A push block on a radiator's end bracket needs a support that can be taken off. Heights count from the top of a horizontal hook plate, 5 mm thick, with a 10.5 mm hole centred 14 mm from an upright plate. A rubber sleeve, 28 mm across with a 10 mm bore, stands over that hole and is 48 mm tall. One M6 x 16 screw comes through the 6 mm upright plate at 96 mm. The steel push block joins one side, its back 16 mm from the hole's axis, between 62 and 126 mm up. A man pushes it with 300 N, parallel to the upright plate, anywhere on its height. The support must not swivel about its one screw. Outdoors, 1,000 a year.

One screw alone would let the post turn, so a second hold far from it is needed. I turn the part from S235 bar with a 10 mm stem, 53 mm long, that passes down through the sleeve and the hook's hole.

If the block is pushed at its bottom, 34 mm below the screw, 10.2 Nm try to swing the post. About 98 mm below the screw, the stem holds this with 104 N. Over the 50 mm from the head down to there, that bends it to about 53 MPa.

The head is 32 mm across and 62 mm tall, which puts its side against the block's back. A flat milled 14 mm from the axis, 15.5 mm wide, beds on the upright plate. The M6 thread is 14 mm deep and the screw enters it by 10 mm, so it clamps before it bottoms. The top has a small dimple.

The model, in FreeCAD:

```python
"""Post. z = 0 is the head's underside, 48 mm above the top of the hook plate; the upright plate lies on the -Y side."""

import FreeCAD as App
import Part
from FreeCAD import Vector

CHAMFER = 1
HOOK_T = 5
HOOK_TOP = 4  # this and SCREW_Z count from a level 4 mm below the hook plate's top
SCREW_D = 6
SCREW_Z = 100
SCREW_CORE = 5
SCREW_THREAD = 14
SCREW_DRILL = 19
POST_D = 32
POST_H = 62
POST_FLAT = 14
SLEEVE_L = 48
STEM_D = 10
DIMPLE_D, DIMPLE_H = 4, 2  # in the post's top
UP = Vector(0, 0, 1)
DOWN = Vector(0, 0, -1)
BACK = Vector(0, 1, 0)

post = Part.makeCylinder(POST_D / 2, POST_H, Vector(0, 0, 0), UP)
post = post.cut(Part.makeBox(2 * POST_D, POST_D, POST_H + 2, Vector(-POST_D, -POST_FLAT - POST_D, -1)))

stem_l = SLEEVE_L + HOOK_T
stem = Part.makeCylinder(STEM_D / 2, stem_l, Vector(0, 0, 0), DOWN)
stem = stem.makeChamfer(CHAMFER, [e for e in stem.Edges if abs(e.CenterOfMass.z + stem_l) < 1e-4])
post = post.fuse(stem).removeSplitter()

screw = Vector(0, -POST_FLAT, SCREW_Z - HOOK_TOP - SLEEVE_L)
post = post.cut(Part.makeCylinder(SCREW_CORE / 2, SCREW_DRILL, screw, BACK))
post = post.cut(Part.makeCylinder(SCREW_D / 2, SCREW_THREAD, screw, BACK))
post = post.cut(Part.makeCylinder(DIMPLE_D / 2, DIMPLE_H, Vector(0, 0, POST_H), DOWN))

result = post.removeSplitter()
Part.show(result)
```
